The upper link of a three-point hitch pulls or pushes with up to 1.9 kN on two lugs, and this piece spreads that force into a robot's 4 mm steel end wall. The link's pin lies 41 mm outside the wall; measured from the pin's height and the wall's centre line, the lugs are 10 mm thick, stand 27.5 mm to either side, and are welded on from 30 mm below to 45 mm above. Below a line 23 mm under the pin the wall is only a post 80 mm wide between two openings, of which only the rounded top corners may be covered, and it offers M10 holes 53 mm to either side, at the pin's height and 60 mm above it. The robot is built 20 times a year.

Welding the lugs straight onto a 4 mm wall would load it in two narrow lines, and a bent lug would then cost the whole wall. A separate plate with four M10 bolts avoids both.

I make it of 6 mm S355, laser cut. Each lug passes on half of 1.9 kN, 25.5 mm inboard of its bolts. Over the 75 mm length of the lug's foot that gives 950 · 25.5 / (75 · 6² / 6) = 54 MPa, so 6 mm is ample.

The plate is 134 mm wide at the bolts, which leaves 14 mm from a hole's centre to the edge. Toward the bottom it tapers to 80 mm, the width of the post, so it backs the lugs' lower ends and covers only the openings' rounded corners, by about 6 mm. It ends 35 mm below the pin and 74 mm above it. The corners are rounded to 8 mm.

CAD program (CadQuery, mm):

```python
"""Top plate, seen from outside the wall. x runs from the wall's centre line and y is the height above the ground, with the link's pin at y = 1085; z = 0 is the middle of the plate's thickness."""

import cadquery as cq

CLEAR = {3: 3.4, 4: 4.5, 5: 5.5, 6: 6.6, 8: 9, 10: 11, 12: 13.5}
TOP_ROOT = (-1180, 1085)
TOP_PLATE_T, TOP_BOLTS = 6, [(x, y) for x in (-53, 53) for y in (1085, 1145)]


def both_sides(corners):
    """The corners of a right half, and then those of the left."""
    return [*corners, *[(-x, y) for x, y in reversed(corners) if x]]


result = (
    cq.Workplane("XY")
    .polyline(both_sides([(40, TOP_ROOT[1] - 35), (67, TOP_ROOT[1] - 15), (67, TOP_ROOT[1] + 74)]))
    .close()
    .extrude(TOP_PLATE_T / 2, both=True)
    .edges("|Z")
    .fillet(8)
    .faces(">Z")
    .workplane(origin=(0, 0, 0))
    .pushPoints(TOP_BOLTS)
    .hole(CLEAR[10])
)
```
